This is the left wall of a camera cage on a craft's nose; it takes the first blow in a crash. Datum: (y, z) in mm, y aft of the craft's centre, z up from the floor's underside; x from the middle plane.

- It stands between floor (z = 2) and deck (z = 27), held by M3 screws from below and above at y = -31.5, x = 15.5. Ahead of y = -39.4 it is free to pass both; the deck's fork there is 6.2 wide.
- Two 25 mm crossbars, centred on the middle plane, meet it at (-68.6, 48.2) and (-82.9, 12.5), with M3 screws from outside.
- The camera is 26 wide and 28 over its bosses, and pivots on an M2 screw at (-60.8, 22). Its 14.4 mm lens reaches 21.5 from the pivot and tilts 0 to 60 degrees up. Some cameras have a second M2 hole 8.8 behind the pivot.
- A 1 mm side plate laps on outside, z = 10 to 20, with an M2.5 screw at (-31.5, 15).

1,000 a year.

The fork and the crossbars fix the rim at 6 mm thick, from x = 12.5 to 18.5. That leaves 1.5 mm of metal on each side of the M3 threads, which are 7 mm deep in both ends of the rear post.

The rims are 25 mm apart and the camera is 26 wide, so I recess both faces by 1.5 mm. The 3 mm web that remains meets the camera's bosses at x = 14. The web is cut down to struts that carry the pivot, and slots lighten the rim.

The rim's nose reaches y = -86, 3.7 mm ahead of the lens when the camera is level, and its top passes above the lens at 60 degrees. A curved slot behind the pivot, 8.8 mm in radius and 72 degrees long, takes the second hole of other cameras over the whole tilt.

It is milled from 7075-T6 plate from both faces, then drilled and tapped in its ends. Milling from the faces leaves a radius in the two inside corners at y = -39.4, z = 2 and 27. The sharp edges of floor and deck lie only 0.1 mm from these steps and would ride up on it, so both steps are milled square from the ends, in the same set-ups as the tapped holes.

The model, in build123d:

```python
"""Cheek left.

The program's x and y are the brief's y and z; its z runs outward from the cheek's middle plane, at the brief's x = 15.5.
"""

from functools import cache
from build123d import *

BOTTOM_T = 2
BAY_H = 25
SIDE_T = 1
ROOF_Z = BOTTOM_T + BAY_H
POST_T = 6  # thickness of the rim and the rear post
M3_CLEAR = 3.2
M2_CLEAR = 2.2
TAP_DEPTH, TAP_DRILL_DEPTH = 7, 8  # blind M3 holes in the rear post's ends
EDGE, LEAD_IN = 0.3, 0.25  # edge break, and the chamfer at a tapped hole's mouth
CAGE_STEP_Y, CAGE_SCREW_Y, CAGE_REAR_Y = -39.4, -31.5, -28.5
LAP_Z0, LAP_Z1 = 10, 20  # the side plate's end lies in a rebate of the rear post
SIDE_SCREW_Z, SIDE_SCREW_Y = 15, (CAGE_SCREW_Y, 61.3)
CAGE_POST_Y0 = CAGE_SCREW_Y - 3
WEB_T = 3
BARS = [(-68.6, 48.2), (-82.9, 12.5)]
PIVOT = (-60.8, 22)
CHEEK = [(CAGE_REAR_Y, BOTTOM_T, 0), (CAGE_REAR_Y, ROOF_Z, 0), (CAGE_STEP_Y, ROOF_Z, 0), (CAGE_STEP_Y, 31, 1.5),
         (-69.2, 52.6, 3.3), (-86, 32.2, 6), (-86, 10.1, 3.1), (-47, 0, 12), (CAGE_STEP_Y, 0, 0), (CAGE_STEP_Y, BOTTOM_T, 0)]
CHEEK_RECESS = [(-43, 26.6, 1.6), (-68, 45.9, 3.5), (-80.8, 30.8, 3), (-80.8, 17, 2), (-77.5, 11.6, 2), (-50, 4.3, 10),
                (CAGE_POST_Y0, 4.3, 4), (CAGE_POST_Y0, 23.3, 1.6), (-41.6, 23.3, 2)]
CHEEK_WEB = [(-49.5, 35, 0), (-56.5, 28.7, 2.5), (-65, 35.8, 3), (-77.5, 37.3, 0), (-80, 34.6, 0), (-66.7, 33.4, 3),
             (-59.3, 27.4, 2.2), (-64.7, 25.2, 3.5), (-65.6, 19.6, 2), (-70.7, 22.9, 2), (-83, 24.2, 0), (-83, 21, 0),
             (-76, 20.7, 6), (-70.3, 19, 4), (-64.4, 14, 3), (-64.4, 6, 0), (-57, 4, 0), (-45.2, 25.4, 2), (-40.5, 25.4, 0), (-42, 30, 0)]
RIM_SLOTS = [((-61.3, 43.9), (-50.1, 35.6)), ((-73.6, 43.3), (-80.3, 35.2)), ((-83.4, 26.8), (-83.4, 18.5))]
RIM_SLOT_W, WINDOW_R = 2, 1.3
ARC_SLOT_R, ARC_SLOT_W, ARC_SLOT_START, ARC_SLOT_SWEEP = 8.8, 2.2, -62, 72
SIDES = (1, -1)
DOWN = (Align.CENTER, Align.CENTER, Align.MAX)


def outline(corners):
    """A face within straight sides and rounded corners."""
    with BuildSketch() as sketch:
        with BuildLine():
            FilletPolyline([c[:2] for c in corners], radius=[c[2] for c in corners], close=True)
        make_face()
    return sketch.sketch


def tap_hole(d=3, core=2.5, depth=TAP_DEPTH, drilled=TAP_DRILL_DEPTH):
    """The room of a blind tapped hole below z = 0, with its lead-in and its drill point."""
    with BuildPart() as hole:
        with BuildSketch(Plane.XZ):
            Polygon((0, 0), (0, -drilled - 0.3 * core), (core / 2, -drilled), (core / 2, -depth), (d / 2, -depth),
                    (d / 2, -LEAD_IN), (d / 2 + LEAD_IN, 0), align=None)
        revolve(axis=Axis.Z)
    return hole.part


def sharp_corners(face):
    """The vertices of a face at which its edge kinks."""
    found = []
    for vertex in face.vertices():
        point = Vector(vertex)
        ways = [e % (0 if (e @ 0 - point).length < 1e-4 else 1) for e in face.edges() if min((e @ 0 - point).length, (e @ 1 - point).length) < 1e-4]
        if len(ways) == 2 and ways[0].cross(ways[1]).length > 0.2:
            found.append(vertex)
    return found


@cache
def cheek_windows():
    with BuildSketch() as windows:
        add(outline(CHEEK_RECESS))
        add(outline(CHEEK_WEB), mode=Mode.SUBTRACT)
    return [face.fillet_2d(WINDOW_R, sharp_corners(face)) for face in windows.faces()]


def arc_slot():
    with BuildSketch() as slot:
        SlotArc(Edge.make_circle(ARC_SLOT_R, Plane((*PIVOT, 0)), ARC_SLOT_START, ARC_SLOT_START + ARC_SLOT_SWEEP), ARC_SLOT_W)
    return slot.sketch


@cache
def make_cheek_left():
    with BuildPart() as cheek:
        extrude(outline(CHEEK), POST_T / 2, both=True)
        chamfer(cheek.edges().filter_by(Plane.XY).filter_by(lambda e: e.center().X < CAGE_STEP_Y - 1 and e.length > 2.5), EDGE)
        for side in SIDES:
            with BuildSketch(Plane.XY.offset(side * WEB_T / 2)):
                add(outline(CHEEK_RECESS))
            extrude(amount=side * POST_T, mode=Mode.SUBTRACT)
        with BuildSketch():
            add(cheek_windows())
            for a, b in RIM_SLOTS:
                SlotCenterPoint((Vector(a) + Vector(b)) / 2, b, RIM_SLOT_W)
            add(arc_slot())
            with Locations(BARS):
                Circle(M3_CLEAR / 2)
            with Locations(PIVOT):
                Circle(M2_CLEAR / 2)
        extrude(amount=POST_T, both=True, mode=Mode.SUBTRACT)
        with Locations((CAGE_SCREW_Y, (LAP_Z0 + LAP_Z1) / 2, POST_T / 2)):
            Box(7, LAP_Z1 - LAP_Z0, SIDE_T, align=DOWN, mode=Mode.SUBTRACT)
        with Locations((SIDE_SCREW_Y[0], SIDE_SCREW_Z, POST_T / 2 - SIDE_T)):
            CounterSinkHole(2.5 / 2, 2.5 / 2 + LEAD_IN, counter_sink_angle=90)
        with Locations(Location((CAGE_SCREW_Y, ROOF_Z, 0), (-90, 0, 0)), Location((CAGE_SCREW_Y, BOTTOM_T, 0), (90, 0, 0))):
            add(tap_hole(), mode=Mode.SUBTRACT)
    return cheek.part


result = make_cheek_left()
```
